- Closes the access opening on top of a drone's fuselage, over a circuit board and the screws that hold the wing joiners. It comes off whenever the wings' joiners are drawn for transport.
- S is mm behind the nose, X from the centreline, Z above ground.
- Opening: X ±97, from S 815 to 987, with 12 mm rear corners. Its ledge falls from Z 388 at the front to Z 365 at the rear.
- Ahead of it the fuselage ends in a ring frame, whose lower edge is at Z 400 on the centreline.
- At S 965 two M3 inserts wait at X ±44, Z 382. A metal bar 100 × 11 × 3 lies over the cover there and spreads the screws' pull.
- The outer surface continues the fuselage.
- Air lifts it with 18 N at 30 m/s.
- 40 a year.

Only 18 N pulls at this cover, but it is removed often, so I want few screws. A tongue 30 mm wide and 2 mm thick reaches 6 mm forward under the fuselage's ring frame and holds the front edge. The two screws through the bar hold the rear. To fit it, one tips the cover, slides the tongue in and lowers the back.

I choose sintered PA12, built standing on end like a piece of hull. The skin is 0.8 mm. Side walls 1.2 mm thick run down to the sloping ledge, and an arch 2 mm thick and 17 mm deep stiffens the front edge, which has no screws.

The bar lies in a well of 108 × 15 mm. The well's floor is 2 mm thick and rests directly on the insert posts, so tightening the screws clamps the nylon without bending it. A gap of 0.8 mm all round lets the cover drop in after painting.

CAD program (build123d, mm):

```python
"""Rear cover."""

import math
from bisect import bisect
from functools import cache
from itertools import accumulate
from build123d import *

SKIN = 0.8
LAND = 1.5
SEAM = 0.8
CLEAR = {2: 2.4, 3: 3.4, 4: 4.5}  # clearance holes for metric screws
HULL = [(-7, 10, 295, 309, 302, 2.2, 2.2), (0, 25, 283, 320, 302, 2.2, 2.2), (14, 48, 265, 335, 302, 2.3, 2.3), (54, 77, 240, 357, 302, 2.5, 2.5),
        (100, 96, 221, 373, 302, 2.6, 2.7), (170, 115, 199, 391, 302, 2.7, 2.9), (298, 137, 171, 412, 302, 2.7, 3.1), (458, 150, 155, 423, 302, 2.7, 3.2),
        (570, 153, 152, 425, 302, 2.7, 3.2), (700, 147, 153, 422, 304, 2.7, 3.2), (815, 138, 160, 413, 310, 2.7, 3.2), (920, 128, 179, 399, 320, 2.7, 3.1),
        (1000, 118, 214, 384, 330, 2.7, 2.9), (1060, 104, 262, 368, 335, 2.7, 2.7), (1100, 87, 299, 358, 337, 2.7, 2.7), (1130, 68, 325, 351, 338, 2.7, 2.7)]
MID_JOINT = 815
FRAME_DEPTH = 13
COVER_HALF, COVER_REAR, COVER_LEDGE = 97, 987, (388, 365)  # the ledge's height at the front and rear
BAR_STATION, BAR, BAR_SEAT, BAR_SCREW = 965, (100, 11, 3.04), 384, 44


def at(x, station, z):
    return Vector(x, -station, z)


def box(xs, ys, zs):
    low, high = Vector(min(xs), min(ys), min(zs)), Vector(max(xs), max(ys), max(zs))
    return Solid.make_box(*(high - low), Plane(low))


def block(xs=(-2000, 2000), stations=(-100, 2000), zs=(0, 700)):
    return box(xs, [-station for station in stations], zs)


def rod(start, end, d):
    way = Vector(end) - Vector(start)
    return Solid.make_cylinder(d / 2, way.length, Plane(start, z_dir=way))


def post(x, station, zs, d):
    return rod(at(x, station, zs[0]), at(x, station, zs[1]), d)


def about(middle, size):
    return middle - size / 2, middle + size / 2


def cut(*tools):
    add(tools, mode=Mode.SUBTRACT)


def common(shape, other):
    return Compound(shape.intersect(other).solids())


def rounded(corners, radius):
    outline = Wire.make_polygon(corners)
    return Face(outline).fillet_2d(radius, outline.vertices()).outer_wire()


def pad(x, station, size, radius, zs):
    """An upright prism with round corners."""
    (x0, x1), (s0, s1) = about(x, size[0]), about(station, size[1])
    return Solid.extrude(Face(rounded([at(x0, s0, zs[0]), at(x0, s1, zs[0]), at(x1, s1, zs[0]), at(x1, s0, zs[0])], radius)), (0, 0, zs[1] - zs[0]))


def hollow(body, room):
    """The body less a room that lies within it and opens into its flat faces."""
    flat = lambda shape: [face for face in shape.faces() if face.geom_type == GeomType.PLANE or face.is_planar]
    walls, ends = list(room.faces()) + list(body.faces()), flat(room)
    for face in flat(body):
        plane = Plane(face)
        mouths = [end for end in ends if abs(plane.to_local_coords(end.center()).Z) < 1e-4 and abs(end.normal_at().dot(plane.z_dir)) > 0.9999 and face.is_inside(end.outer_wire() @ 0)]
        if mouths:
            walls = [wall for wall in walls if wall not in (face, *mouths)] + list(face.cut(*mouths).faces())
    return Solid(Shell(walls))


def faired(rows, t):
    """The row at t, on curves that pass through the given rows and never overshoot them."""
    last = len(rows) - 1
    k = min(max(bisect([row[0] for row in rows], t) - 1, 0), last - 1)
    step = rows[k + 1][0] - rows[k][0]
    u = (t - rows[k][0]) / step

    def slope(i, j):
        p, q = ((rows[n + 1][j] - rows[n][j]) / (rows[n + 1][0] - rows[n][0]) for n in (max(i - 1, 0), min(i, last - 1)))
        return 2 * p * q / (p + q) if p * q > 0 else 0

    return [(1 - u) ** 2 * ((1 + 2 * u) * rows[k][j] + u * step * slope(k, j)) + u * u * ((3 - 2 * u) * rows[k + 1][j] - (1 - u) * step * slope(k + 1, j)) for j in range(1, len(rows[0]))]


def spaced(rows, start, end, step):
    """Places for the sections of a loft, at even steps along its outline."""
    fine = [start + (end - start) * k / 400 for k in range(401)]
    run = [0, *accumulate(math.hypot(b - a, faired(rows, b)[0] - faired(rows, a)[0]) for a, b in zip(fine, fine[1:]))]
    count = math.ceil(run[-1] / step)
    return [fine[bisect(run, run[-1] * k / count) - 1] for k in range(count)] + [end]


def oval_points(rows, station):
    half, keel, crown, widest, above, below = faired(rows, station)
    points = []
    for k in range(32):
        across, up = math.sin(k * math.pi / 16), -math.cos(k * math.pi / 16)
        full, high = (above, crown - widest) if up > 0 else (below, widest - keel)
        reach = (abs(across) ** full + abs(up) ** full) ** (-1 / full)
        points.append(at(half * reach * across, station, widest + high * reach * up))
    return points


def oval_section(rows, station, wall):
    here, ahead, behind = (oval_points(rows, station + shift) for shift in (0, -0.5, 0.5))
    points = []
    for k, point in enumerate(here):
        along = (here[(k + 1) % 32] - here[k - 1]).normalized()
        outward = Vector(along.Z, 0, -along.X)
        points.append(point - outward * wall * math.hypot(1, (behind[k] - ahead[k]).dot(outward)))
    return Wire([Edge.make_spline(points, periodic=True, parameters=list(range(33)))])


def oval(rows, start, end, wall=0, step=25):
    """A streamlined body between two stations, or what lies a wall inside it."""
    return Solid.make_loft([oval_section(rows, station, wall) for station in spaced(rows, start, end, step)])


@cache
def hull(start, end, wall=0):
    return oval(HULL, start, end, wall, 12 if start < 50 or end > 1100 else 30)


def frame(station, thick=LAND, depth=FRAME_DEPTH):
    opening = Solid.extrude(Face(oval_section(HULL, station, depth)), at(0, thick, 0))
    return block(about(0, 500), (station, station + thick)).cut(opening)


def both_sides(shape):
    return [shape, shape.mirror(Plane.YZ)]


def sloping(stations, heights):
    """All that lies above the plane through two heights at two stations."""
    slope = (heights[1] - heights[0]) / (stations[1] - stations[0])
    ends = [(station, heights[0] + slope * (station - stations[0])) for station in (stations[0] - 60, stations[1] + 60)]
    return Solid.extrude(Face(Wire.make_polygon([at(-250, *corner) for corner in (*ends, (ends[1][0], 500), (ends[0][0], 500))])), (500, 0, 0))


def cover_well(grow, sink=0):
    """The rear cover's outline, down to its ledge; its front corners lie ahead of the body's joint."""
    outline = pad(0, (MID_JOINT - 40 + COVER_REAR) / 2, (2 * (COVER_HALF + grow), COVER_REAR - MID_JOINT + 40 + 2 * grow), 12 + grow, (300, 490))
    return common(outline, sloping((MID_JOINT, COVER_REAR), [z - sink for z in COVER_LEDGE]))


front, rear, well = MID_JOINT + SEAM, COVER_REAR + 4, (BAR[0] + 8, BAR[1] + 4)
catch = faired(HULL, MID_JOINT)[2] - FRAME_DEPTH - 0.3  # the tongue passes under the fuselage's ring frame
with BuildPart() as room:
    add(hull(front, rear, SKIN))
    cut(frame(front, 2, FRAME_DEPTH + 4), *both_sides(block((COVER_HALF - SEAM - 1.2, COVER_HALF + 2), (front + 1, COVER_REAR - 16), (360, 500))),
        pad(0, BAR_STATION, (well[0] + 2.4, well[1] + 2.4), 5, (BAR_SEAT - 2, 500)))
with BuildPart() as cover:
    add(common(hollow(hull(front, rear), room.part), cover_well(-SEAM)))
    add(block(about(0, 30), (MID_JOINT - 6, front + 1), (catch - 2, catch)))
    cut(pad(0, BAR_STATION, well, 3.8, (BAR_SEAT, 500)), *both_sides(post(BAR_SCREW, BAR_STATION, (370, 500), CLEAR[3])))

result = cover.part
```
